Six square spacers carry a roller cage in front of a flat back plate on a subsea machine. What lies between plate and spacers must let all six stand level.

- Spacers: 25 mm square, centred on a 506 mm radius about the cage's axis, 60° apart.
- Their shoulders stand 10 mm off the plate. From each a 19.94 mm spigot, 24 mm long, reaches into a fitted hole in the plate, which alone takes the side load.
- An M12 screw pulls each spacer down with about 32 kN.
- Keep clear of two sensor holes in the plate, which reach out to a radius of 460 mm, and of bolt washers that begin at 537 mm.
- Sea water, unpainted.
- Six a year.

The spacing asks for 10 mm of thickness, and one ring gives it more surely than six loose washers. It is laser-cut from 10 mm 316 plate and needs no machining.

The bore is 940 mm, which leaves 10 mm to the sensor holes. The outside is 1,060 mm, 7 mm short of the nearest washers. Between them the 25 mm spacers stand wholly on metal.

The six holes are 21 mm, about 1 mm wider than the spigots. The ring must not share the side load with the plate's fitted holes, and with this play a laser-cut hole is accurate enough.

Under each shoulder 25² − 346 = 279 mm² remain, so the 32 kN clamp presses with 115 MPa, which 316 bears.

The part in CadQuery (millimetres):

```python
"""Rear ring."""

import cadquery as cq

RING_T = 10
REAR_RING_D = 1060
REAR_RING_BORE = 940
SPACER_R = 506
REAR_SPIGOT = (20, 24)

ring = (
    cq.Workplane("XY")
    .circle(REAR_RING_D / 2)
    .circle(REAR_RING_BORE / 2)
    .extrude(RING_T)
)

spacer_holes = (
    cq.Workplane("XY")
    .polarArray(SPACER_R, 0, 360, 6)
    .circle((REAR_SPIGOT[0] + 1) / 2)
    .extrude(RING_T)
)

result = ring.cut(spacer_holes)
```
